The base holds a robot arm on its stand, carries the first joint's reducer and houses the cable connections; 3,000 are needed a year. Measured from the joint's axis and the stand's surface, with y to the rear, M10 bolts stand at (±84, ±84) and 6 mm dowels at (±92, −50). The reducer's 122 mm body hangs inside; its 143 mm flange seats at height 66 with twelve M5 screws on a 133 mm circle, under a 145 × 7 mm lip seal that ends at 86.5. An M12 stop bolt stands on top at (0, 114). A 4 mm pin enters the top at (−79, −43) to set the joint's zero. Inside, at height 52, a cable bracket hangs on M4 screws at (20, 113) and (20, 135), and M4 earth screws sit at (42, 92) and (−42, 104). A 140 × 76 mm connector plate closes the rear at y = 224, a 136 × 94 mm lid the top behind the joint, and a 128 × 268 mm plate the underside. That plate, its seal and screw heads build 4.7 mm and may not touch the stand. Expect coolant, 247 N·m of twist and 410 N·m of tipping.

The part is a sealed box with a stiff ring in it. Cut from solid it would start as a 15 kg block, so at 3,000 a year it is cast in a metal die, with a sand core for the hollow, in A356 that is then aged to T6.

Tipping loads a bolt most when the arm leans over a corner: 410 / 0.238 = 1.7 kN, which a 12 mm foot, spot-faced to 10.5 mm under the heads, spreads easily. The reducer sits on a 13 mm ledge, deep enough for M5 threads of 9 mm that end blind. Most other walls are about 4 to 7 mm.

The underside has a 104 × 244 mm opening for wiring, inside a recess 5 mm deep, so the bottom plate's screw heads stay 0.3 mm clear of the stand. Seats, faces and threads are milled after casting; 1.5 mm of stock is left on the main faces.

Fifteen screw holes run through into the box: the stop bolt's, the bottom plate's ten and the connector plate's four. Their screws need a sealing thread coat, or coolant follows the threads in.

The model, in CadQuery:

```python
"""Base."""

import math
import cadquery as cq


def box(u0, u1, v0, v1):
    return [(u0, v0), (u1, v0), (u1, v1), (u0, v1)]


def turned_about(points, centre, angle):
    """Points of a pattern, turned by angle and set down at centre."""
    c, s = math.cos(math.radians(angle)), math.sin(math.radians(angle))
    return [(centre[0] + u * c - v * s, centre[1] + u * s + v * c) for u, v in points]


STOCK = 1.5
SKIRT_D, BASE_TOP = 168, 86.5
REDUCER_SEAL, REDUCER_FLANGE_THICK, REDUCER_BODY = 145, 8, 122
CASE_BOLT_COUNT, CASE_BOLT_CIRCLE, CASE_BOLT_SCREW = 12, 133, 5
NECK = 16
SEAL_WIDE = 7


def bolt_circle(count, circle):
    angles = [math.radians((k + 0.5) * 360 / count) for k in range(count)]
    return [(circle / 2 * math.cos(a), circle / 2 * math.sin(a)) for a in angles]


J1_FACE = 90
BRACKET_HOLES = [(-11, 11), (11, 11)]
# where the cable bracket's upright stands, and the way the cables run past it
BASE_BRACKET, BASE_BRACKET_Z = ((9, 124), -90), 52
LID_WINDOW = box(-55, 55, 143, 209)
LID_SCREWS = [(x, y) for x in (-61, 0, 61) for y in (136, 216)]
FOOT, FOOT_THICK, FOOT_HOLES, FOOT_SPOT, FOOT_DOWELS, FOOT_DOWEL_D = 200, 12, box(-84, 84, -84, 84), 18, [(-92, -50), (92, -50)], 6
BOX_HALF, BOX_BACK, BOX_TOP = 73, 224, 82
BOTTOM_PLATE, BOTTOM_SUNK = box(-64, 64, -51, 217), 5
BOTTOM_SCREWS = [(x, y) for x in (-57, 57) for y in (-44, 41, 125, 210)] + [(0, -44), (0, 210)]
SOCKET_PLATE_SCREWS = box(-63, 63, 18, 73)
STOP_RADIUS = 114
BUFFER_STUD = (12, 22)
BUFFER_AT = (0, STOP_RADIUS)
ZERO_TIP = 4
ZERO_DEEP = 4
J1_ZERO = (-79, -43)
BASE_EARTH = [(42, 92), (-42, 104)]
PITCH = {3: 0.5, 4: 0.7, 5: 0.8, 6: 1, 8: 1, 12: 1.75, 16: 1.5}  # M8 and M16 are fine threads
CLEAR = {3: 3.4, 4: 4.5, 5: 5.5, 6: 6.6, 10: 11}
LEAD_IN = 0.5


def aheads(y, points):
    """Planes across the base at y, looking back."""
    return [cq.Plane(origin=(x, y, z), xDir=(1, 0, 0), normal=(0, 1, 0)) for x, z in points]


def levels(z, points=((0, 0),), way=1):
    return [cq.Plane(origin=(x, y, z), xDir=(1, 0, 0), normal=(0, 0, way)) for x, y in points]


def rods(planes, *steps):
    """Round bodies about each plane's z, through (diameter, height) steps."""
    profile = [(0, steps[0][1]), *((d / 2, z) for d, z in steps), (0, steps[-1][1])]
    rod = cq.Workplane("XZ").polyline(profile).close().revolve(360, (0, 0, 0), (0, 1, 0)).val()
    return cq.Workplane().newObject([rod.moved(cq.Location(plane)) for plane in planes])


def slab(corners, low, high, round_by, plane="XY", taper=0):
    """A rounded polygon on a plane, drawn out from low to high."""
    outline = cq.Sketch().polygon(corners + corners[:1]).vertices().fillet(round_by)
    return cq.Workplane(plane).workplane(offset=low).placeSketch(outline).extrude(high - low, taper=taper)


def cones(mouths, d, low, high=0):
    """Bosses that widen toward their foot, d across at their top."""
    return rods(mouths, (d + 0.06 * (high - low), low), (d, high))


def bore(mouths, d, depth):
    return rods(mouths, (d, -depth), (d, 0))


def seat(mouths, d, depth):
    return rods(mouths, (d, -depth), (d, -LEAD_IN), (d + 2 * LEAD_IN, 0))


def tap(mouths, d, depth):
    core, drilled = d - PITCH[d], depth + 3 * PITCH[d]
    return rods(mouths, (0.01, -drilled - 0.18 * core), (core, -drilled), (core, -depth), (d, -depth), (d, 0))


def ream(mouths, d, depth):
    return rods(mouths, (0.01, -depth - 1 - 0.18 * d), (d - 0.2, -depth - 1), (d - 0.2, -depth), (d, -depth), (d, 0))


def lead_in(mouths, d):
    return rods(mouths, (d - 1, -LEAD_IN - 0.5), (d + 2 * LEAD_IN, 0))


ledge = NECK + REDUCER_FLANGE_THICK
bracket_holes = turned_about(BRACKET_HOLES, *BASE_BRACKET)

outside = (
    slab(box(-FOOT / 2, FOOT / 2, -FOOT / 2, FOOT / 2), -STOCK, FOOT_THICK, 16, taper=2)
    .union(slab(box(-BOX_HALF - 2, BOX_HALF + 2, 4.5, BOX_BACK + 4.5), -STOCK, BOX_TOP, 6, taper=2))
    .union(rods(levels(0), (SKIRT_D + 11, 5), (SKIRT_D + 10, FOOT_THICK + 0.5), (SKIRT_D + 5, FOOT_THICK + 3), (SKIRT_D, BASE_TOP + STOCK)))
    .union(cones(levels(BASE_TOP + STOCK, [BUFFER_AT]), 38, -8))
    .union(cones(levels(BASE_TOP + STOCK, [(J1_ZERO[0] + 2, J1_ZERO[1] + 1)]), 14, -80))
    .union(slab(box(-69, 69, 126, BOX_BACK + 1.4), BOX_TOP - 1, BASE_TOP + STOCK, 6, taper=2))  # the lid's seat
)

core = (
    rods(levels(0), (SKIRT_D - 10, 5), (SKIRT_D - 4, 8), (SKIRT_D - 7, 50), (SKIRT_D - 13, 53))
    .cut(slab(box(-68, 68, -55, 90), 0, FOOT_THICK, 10))
    .union(slab(box(-BOX_HALF + 5, BOX_HALF - 5, 30, BOX_BACK - 10), FOOT_THICK, 53, 6))
    .union(
        slab(box(-BOX_HALF + 5, BOX_HALF - 5, 40, BOX_BACK - 10), 53, BOX_TOP - 5, 6)
        .cut(rods(levels(0), (SKIRT_D - 10, 0), (SKIRT_D - 10, 90)))
    )
    .union(slab(box(-52, 52, -39, 205), -20, FOOT_THICK + 1, 8))  # service opening
    .union(slab(box(-57, 57, 13, 71), -BOX_BACK - 25, 15 - BOX_BACK, 5, "XZ"))  # socket window
    .union(rods(levels(J1_FACE), (REDUCER_BODY - 4, -ledge - 20), (REDUCER_BODY - 4, STOCK - ledge),
                (REDUCER_SEAL - 5, STOCK - ledge), (REDUCER_SEAL - 5, 22)))
    .union(slab(LID_WINDOW, BOX_TOP - 6, BASE_TOP + 22, 8))
    .cut(cones(levels(64, [BUFFER_AT], -1), 34, -15))
    .cut(cones(levels(BOX_TOP - 7, LID_SCREWS[::2], -1), 9, -3))
    .cut(cones(levels(BASE_BRACKET_Z, bracket_holes, -1), 9, -27))
    .cut(cones(levels(BASE_BRACKET_Z, BASE_EARTH, -1), 11, -27, STOCK))
)

# mounting face, top face and socket plate face
faced = cq.Workplane(origin=(-FOOT, -FOOT, 0)).box(2 * FOOT, FOOT + BOX_BACK, BASE_TOP, centered=False)
piece = outside.cut(core).intersect(faced)

# bottom plate recess, foot bolts, locating dowels, bottom plate screws
recess = [(x + math.copysign(1, x), y + math.copysign(1, y)) for x, y in BOTTOM_PLATE]
piece = (
    piece.cut(slab(recess, -1, BOTTOM_SUNK, 7))
    .cut(bore(levels(0, FOOT_HOLES, -1), CLEAR[10], FOOT_THICK + 1))
    .cut(ream(levels(0, FOOT_DOWELS, -1), FOOT_DOWEL_D, FOOT_THICK + 1))
    .cut(tap(levels(BOTTOM_SUNK, BOTTOM_SCREWS, -1), 4, 8.5))
)

# reducer flange room, seal seat, reducer pilot, reducer case screws
piece = (
    piece.cut(bore(levels(BASE_TOP), REDUCER_SEAL - 1.5, ledge - (J1_FACE - BASE_TOP)))
    .cut(seat(levels(BASE_TOP), REDUCER_SEAL, SEAL_WIDE))
    .cut(seat(levels(J1_FACE - ledge), REDUCER_BODY, 15))
    .cut(tap(levels(J1_FACE - ledge, bolt_circle(CASE_BOLT_COUNT, CASE_BOLT_CIRCLE)), CASE_BOLT_SCREW, 9))
)

# foot bolt faces, and the mouths of the foot bolts and locating dowels
piece = (
    piece.cut(bore(levels(FOOT_THICK, FOOT_HOLES), FOOT_SPOT, STOCK))
    .cut(lead_in(levels(FOOT_THICK - STOCK, FOOT_HOLES), CLEAR[10]))
    .cut(lead_in(levels(FOOT_THICK, FOOT_DOWELS), FOOT_DOWEL_D))
)

# stop buffer, zeroing hole, socket plate screws, lid screws
piece = (
    piece.cut(tap(levels(BASE_TOP, [BUFFER_AT]), BUFFER_STUD[0], 27))
    .cut(ream(levels(BASE_TOP, [J1_ZERO]), ZERO_TIP, ZERO_DEEP))
    .cut(tap(aheads(BOX_BACK, SOCKET_PLATE_SCREWS), 4, 9))
    .cut(tap(levels(BASE_TOP, LID_SCREWS), 4, 7))
)

# earth seats, bracket and earth screws
piece = (
    piece.cut(bore(levels(BASE_BRACKET_Z - 2, BASE_EARTH, -1), 14, 2))
    .cut(tap(levels(BASE_BRACKET_Z, bracket_holes + BASE_EARTH, -1), 4, 8))
)

result = piece
```
